An aluminium piston must not touch the aluminium barrel it slides in. Two of these parts, one near each end, carry it.

- Barrel bore 63 mm, anodised and greased.
- Piston 62 mm across, with a groove 59.8 mm at its root and 4.2 mm wide for each.
- The part has to go over the 62 mm piston, since the piston is one piece.
- Load: up to 15 N on one part, from the 1.5 kg of moving parts when the cylinder lies flat. With the rod run out 200 mm, their centre of mass is 67 mm beyond the front end of the rod's bush, and the rear part is 69 mm behind it and is pressed up against the bore. The machine puts no side load on the rod.
- Sliding at 250 mm/s, and up to 60 °C inside the barrel.
- It seals nothing; air may pass.
- 1,000 a year.

With 15 N of load at most, or 0.06 MPa on 62.8 x 4 mm, and some grease, plain acetal is enough. The ring is turned from acetal tube and parted off, so little is cut away.

It is 62.8 mm outside and 1.5 mm thick, and stands 0.4 mm out of the piston. When the ring rests on the bore, the aluminium surfaces are still 0.4 mm apart. The width is 4 mm, which leaves 0.2 mm in the groove.

A 2 mm slit does two jobs. It lets the ring spring over the piston, 2.2 mm larger than the ring's inside. It also takes up heat: from 20 to 60 °C the ring grows about π x 61.3 x 0.00011 x 40 = 0.85 mm round its length. A closed ring would put that growth into its diameter, where only 0.2 mm is free.

The part in FreeCAD (millimetres):

```python
"""Wear ring."""

import FreeCAD as App
import Part
from FreeCAD import Vector

RING_OD = 62.8
RING_T = 1.5
RING_W = 4
RING_SLIT = 2
RING_ID = RING_OD - 2 * RING_T

ring = Part.makeCylinder(RING_OD / 2, RING_W).cut(Part.makeCylinder(RING_ID / 2, RING_W))
slit = Part.makeBox(RING_SLIT, RING_OD / 2, RING_W, Vector(-RING_SLIT / 2, RING_OD / 4, 0))
ring = ring.cut(slit)

result = ring
Part.show(result)
```
